Racks that carry food packs through a bath each hold ten of these, one above another at 60 mm pitch. Each fits between two end plates 1,544 mm apart, and is also held at mid-length by two upright stays whose inner faces are 170 mm apart. Packs 90 to 160 mm long and 30 to 40 mm high are pushed on and off across the 170 mm, up to 4.4 kg to a level. Water at up to 65 °C must pass through freely and drain off. With 960 needed a year, every gram and every cut counts.

At 960 a year this is the line's most repeated piece, so it is one laser blank with two folds, in 0.8 mm stainless steel 304.

Both long edges turn down 12 mm. They stiffen the sheet, give packs a rounded edge to slide over, and leave 48 mm of height for packs of 40. Each half spans 772 mm from end plate to stay. With 28 N of packs and own weight, 28 × 772 / 8 = 2.7 N·m, or about 40 MPa through the openings.

Eight openings of 36 x 330 mm let water through. Their long sides lie across the packs' way, and 36 mm is narrow enough for a 90 mm pack to bridge. The strips of 32 and 34 mm beside them carry the packs.

The part in CadQuery (millimetres):

```python
"""Shelf."""

import cadquery as cq

SHELF_W, SHELF_HALF, SHELF_H, SHELF_T = 170, 772, 12, 0.8


def block(width, height, top, radius):
    """Block along Y over the shelf's full length, its two long top edges rounded."""
    return (
        cq.Workplane("XY", origin=(0, 0, top - height))
        .box(width, 2 * SHELF_HALF, height, centered=(True, True, False))
        .edges("|Y and >Z")
        .fillet(radius)
    )


# Folded sheet with an inside radius of one thickness
outside = block(SHELF_W, SHELF_H, 0, 2 * SHELF_T)
inside = block(SHELF_W - 2 * SHELF_T, SHELF_H - SHELF_T, -SHELF_T, SHELF_T)

windows = cq.Workplane("XY").rarray(70, 380, 2, 4).rect(36, 330).extrude(-SHELF_T)

result = outside.cut(inside).cut(windows)
```
